A puppet-building class handles loose samples before it touches the figure. This one lets a student feel how a sheet grips a straw, and how it bends, without risk to a finished shell.

- It takes two drinking straws, 7.2 mm in diameter, parallel and 66 mm apart.
- Each straw stays in by friction when the sample is lifted (a 25 mm length weighs 0.2 g), and pulls out by hand.
- It lies flat on the table and bends easily between the straws.
- The same outline is also supplied curled, for comparison.
- It should be black, to stand out from the white leg pieces.
- It will be pushed and pulled often, in a dry room.
- 50 a year.

As a sample it should behave like the figure's own joints, so I use 2 mm EVA craft foam, here in black. It is cut flat by hand and left flat, ready to be compared with the curled one.

The two holes are punched at 6.35 mm, 66 mm apart. A 7.2 mm straw is 0.85 mm larger, so the foam squeezes it. That holds a 0.2 g straw easily and still lets fingers pull it out.

The strap is 80 × 16 mm. This leaves 3.8 mm of foam beyond each hole and 4.8 mm beside it, so repeated pulling is less likely to tear the edge. The long plain stretch between the holes is free to bend. The corners are cut off at 4.5 mm with straight knife cuts, which still leave over 4 mm of foam to the hole.

The part in FreeCAD (millimetres):

```python
"""Strap."""

import FreeCAD as App
import Part
from FreeCAD import Vector

FOAM = 2  # closed-cell EVA craft foam
PIN_HOLE = 6.35
STRAP_LONG = 80
STRAP_WIDE = 16
STRAP_HOLES = 66


def pairs(*spots):
    return [(x, side * y) for x, y in spots for side in (1, -1)]


def strap_pattern():
    x, y, c = STRAP_WIDE / 2, STRAP_LONG / 2, 4.5
    corners = [
        (x, -y + c),
        (x, y - c),
        (x - c, y),
        (-x + c, y),
        (-x, y - c),
        (-x, -y + c),
        (-x + c, -y),
        (x - c, -y),
    ]
    points = [Vector(px, py, -FOAM) for px, py in corners]
    return Part.Face(Part.makePolygon(points + points[:1]))


strap = strap_pattern().extrude(Vector(0, 0, FOAM))
for x, y in pairs((0, STRAP_HOLES / 2)):
    strap = strap.cut(Part.makeCylinder(PIN_HOLE / 2, FOAM, Vector(x, y, -FOAM)))

result = strap
Part.show(result)
```
